Cooling air in a drone's engine bay must leave only past the cylinder's fins and the silencer. This half-wall blocks the rest of the starboard side. In mm, x is from the centreline (starboard negative), z above ground.

- It lies flat on the rear of a frame whose opening is 176 wide from z 226 to 340 and 120 wide above that.
- 2.2 mm screws at (-16, 217), (-96, 283), (-70, 388).
- The pod skin reaches out to about x -107 and up to z 423. A matching half meets this one at x 0.
- Passing through: crankcase, 48 diameter at z 376; barrel, 40 diameter, below it, its upright axis 11 behind the frame, so only 34 wide at the sheet; fins, 54 wide, z 271 to 333; plug cap and lead, down to z 236; a sensor lead at (0, 406); silencer, x -71 to -27, z 243 to 321; exhaust port, from the barrel out to the silencer, z 296 to 314.
- The engine rocks by up to 3 mm. The silencer reaches 230 °C.
- It goes in from behind after the engine, over a generator of 54 diameter on the crankcase's axis.
- 120 a year.

With a 230 °C silencer a few millimetres away, printed nylon is out. I use 0.76 mm aluminium 5052-H32 sheet, laser-cut and left flat.

The openings follow the engine with about 4 mm to spare round crankcase, fins and silencer. The tightest place, above and below the fins, has a little over 3 mm. That lets the engine rock without touching the metal, but the bare sheet would leave about 7 cm² open round the crankcase, the barrel and the plug lead, against about 2.7 cm² between its fins, where the exhaust port fills some 4 of the 14 gaps. So two lips of 1 mm silicone sheet, with a 5 mm lap, are bonded to the rear face with silicone adhesive. The upper one reaches in to the crankcase and barrel. The lower one is a flap over the plug opening, with a slot for the lead; only its outer edge is bonded, so that it can swing back past the plug cap. On the front face the upper lip would be nipped in the 1 mm between the sheet and the generator as the sheet goes in; on the rear face it folds back freely. About 0.4 cm² stays open at rest, and about 2 cm² more while the engine rocks 3 mm away from the lips. Silicone stands about 200 °C, and the lips keep at least 10 mm from the silencer. The matching half leaks in the same way, so I ask its designer for lips of the same sheet and lap. The openings for crankcase, barrel, fins and plug run into one another, so the sheet can pass over the engine from behind.

The lower edge is at z 209, which overlaps the frame by 17 mm below its opening and gives the first screw its place. The outer edge follows the skin. The inner edge stops 0.4 mm short of the centreline so that the two halves don't fight each other. Screw holes are 2.6 mm.

The part in build123d (millimetres):

```python
"""Starboard baffle and its two silicone lips. x is from the centreline, y is the height above ground, and z runs forward from the middle of the sheet."""

import math
from bisect import bisect
from build123d import *

SEAM = 0.4  # from the centreline to the inner edge
POD = [(-801, 0, 205, 205, 2), (-791, 27, 180, 232, 2), (-762, 51, 158, 261, 2.1), (-700, 76, 141, 296, 2.2), (-600, 99, 131, 341, 2.3), (-500, 112, 128, 374, 2.4),
       (-400, 118, 128, 400, 2.5), (-250, 120, 130, 429, 2.8), (-120, 120, 132, 441, 3.2), (50, 119, 134, 441, 3.2), (160, 113, 138, 431, 3.1), (270, 96, 150, 410, 2.8)]
POD_WALL = 1.4
PUSHER_Z = 376
GEAR_FRAME_Y = 192
SHEET_T = 0.76
BAFFLE_FROM = 209
BAFFLE_PLAY = 4
BAFFLE_SCREWS = ((16, 217), (96, 283), (70, 388))
RIB_GAP = 0.1
CRANKCASE_D = 48
EXHAUST_X = -27
EXHAUST_Z = 305
SILENCER = (44, 52, 78)
FINS, FIN, FIN_PITCH, FIN_TOP = 15, (54, 60, 1.5), 4.3, 332
LIP_T, LIP_LAP = 1, 5  # silicone sheet, and how far it laps the aluminium


def spline_through(xs, ys, x):
    """The natural cubic spline through the points, at x."""
    h = [b - a for a, b in zip(xs, xs[1:])]
    lead, rest = [0], [0]
    for k in range(1, len(h)):
        pivot = 2 * (h[k - 1] + h[k]) - h[k - 1] * lead[-1]
        rest.append((6 * ((ys[k + 1] - ys[k]) / h[k] - (ys[k] - ys[k - 1]) / h[k - 1]) - h[k - 1] * rest[-1]) / pivot)
        lead.append(h[k] / pivot)
    bend = [0] * len(xs)
    for k in range(len(h) - 1, 0, -1):
        bend[k] = rest[k] - lead[k] * bend[k + 1]
    k = min(max(bisect(xs, x), 1), len(h)) - 1
    a, b = (xs[k + 1] - x) / h[k], (x - xs[k]) / h[k]
    return a * ys[k] + b * ys[k + 1] + ((a**3 - a) * bend[k] + (b**3 - b) * bend[k + 1]) * h[k] ** 2 / 6


def faired(rows, y):
    """Half width, belly, crest and fullness at y; the nose comes out round."""
    run = [math.sqrt(row[0] - rows[0][0]) for row in rows]
    return [spline_through(run, [row[k] for row in rows], math.sqrt(y - rows[0][0])) for k in range(1, 5)]


def station(rows, y, wall):
    """The section at y, moved inward by wall square to the surface."""
    half, low, high, full = faired(rows, y)
    rate = [(b - a) / 0.02 for a, b in zip(faired(rows, y - 0.01), faired(rows, y + 0.01))]
    back = wall * rate[0] / math.hypot(1, rate[0])
    diagonal = 2 ** (0.5 - 1 / full)  # keeps the wall even round a full section's corners
    full += wall * (diagonal - 1) * full**2 * math.hypot(1 / half, 2 / (high - low)) / (math.sqrt(2) * diagonal * math.log(2))
    return (y + back, half - wall * math.hypot(1, rate[0]) + back * rate[0], low + wall * math.hypot(1, rate[1]) + back * rate[1],
            high - wall * math.hypot(1, rate[2]) + back * rate[2], full)


def pod_station(y, wall):
    return station(POD, 2 * y - station(POD, y, wall)[0], wall)


def flank(y, half, low, high, full, count=24):
    """Points of the port side of a section, from the crest to the belly."""
    turns = [k * math.pi / count for k in range(count + 1)]
    reach = [(abs(math.sin(t)) ** full + abs(math.cos(t)) ** full) ** (-1 / full) for t in turns]
    return [Vector(round(half * r * math.sin(t), 9), y, (low + high) / 2 + (high - low) / 2 * r * math.cos(t)) for t, r in zip(turns, reach)]


def frame_outline(rear, thick, top):
    """The skin's inside at a frame, up to top; x across, y up."""
    a, b = (pod_station(y, POD_WALL + RIB_GAP) for y in (rear - thick, rear))
    side = [(p.X, p.Z) for p in flank(0, min(a[1], b[1]), max(a[2], b[2]), min(a[3], b[3]), min(a[4], b[4]))]
    with BuildSketch() as outline:
        with BuildLine():
            Spline(side + [(-x, z) for x, z in side[-2:0:-1]], periodic=True)
        make_face()
        Rectangle(300, top, align=(Align.CENTER, Align.MIN), mode=Mode.INTERSECT)
    return outline.sketch


def windows(*rows):
    """Openings in the sketch being drawn: (x, y, width, height, corner radius), on both sides unless x is 0."""
    for x, y, width, height, radius in rows:
        with Locations(*dict.fromkeys(((-x, y), (x, y)))):
            RectangleRounded(width, height, radius, mode=Mode.SUBTRACT)


def round_holes(places, d):
    with Locations(*places):
        Circle(d / 2, mode=Mode.SUBTRACT)


side = -1

fins = (FINS - 1) * FIN_PITCH
with BuildPart() as sheet:
    with BuildSketch():
        add(frame_outline(GEAR_FRAME_Y + 4, 4, 500))
        with Locations((side * (100 + SEAM), BAFFLE_FROM + 150)):
            Rectangle(200, 300, mode=Mode.INTERSECT)
        windows((0, FIN_TOP - fins / 2, FIN[0] + 2 * BAFFLE_PLAY, fins + 2 * BAFFLE_PLAY, 3), (0, PUSHER_Z - 30, 42, 40, 3), (0, 255, 24, 46, 6))  # fins, barrel, spark lead
        round_holes([(0, PUSHER_Z)], CRANKCASE_D + 2 * BAFFLE_PLAY)
        round_holes([(0, PUSHER_Z + 30), (30, PUSHER_Z)], 12)  # for the sensor's lead; the second hole falls in the other half
        if side < 0:
            with Locations((EXHAUST_X - SILENCER[0] / 2, EXHAUST_Z + 16 - SILENCER[2] / 2)):
                RectangleRounded(SILENCER[0] + 2 * BAFFLE_PLAY, SILENCER[2] + 2 * BAFFLE_PLAY, 3, mode=Mode.SUBTRACT)
        round_holes([(side * x, z) for x, z in BAFFLE_SCREWS], 2.6)
    extrude(amount=SHEET_T / 2, both=True)

plug_top = FIN_TOP - fins - BAFFLE_PLAY  # where the plug opening runs into that for the fins
with BuildPart() as lips:  # bonded to the rear face, where they fold back freely as the sheet goes in
    with BuildSketch(Plane.XY.offset(-SHEET_T / 2)):
        for z, d in ((PUSHER_Z, CRANKCASE_D + 2 * BAFFLE_PLAY), (PUSHER_Z + 30, 12)):
            with Locations((0, z)):
                Circle(d / 2 + LIP_LAP)
        with Locations((0, FIN_TOP + BAFFLE_PLAY)):
            Rectangle(42 + 2 * LIP_LAP, 30, align=(Align.CENTER, Align.MIN))
            Rectangle(36, 30, align=(Align.CENTER, Align.MIN), mode=Mode.SUBTRACT)  # the barrel is 35.5 wide at the lip's rear face
        round_holes([(0, PUSHER_Z)], CRANKCASE_D)
        round_holes([(0, PUSHER_Z + 30)], 4)  # sensor lead
        with Locations((0, plug_top)):
            Rectangle(24 + 2 * LIP_LAP, plug_top - 232 + LIP_LAP, align=(Align.CENTER, Align.MAX))  # flap, bonded along its outer edge only
        with Locations((0, 246)):
            Rectangle(14, 5, mode=Mode.SUBTRACT)  # slot for the spark lead
        with Locations((-side * (100 - SEAM), BAFFLE_FROM + 150)):
            Rectangle(200, 300, mode=Mode.SUBTRACT)  # the other half's side
    extrude(amount=-LIP_T)

result = sheet.part + lips.part  # one piece once bonded; the laser cuts the sheet alone
```
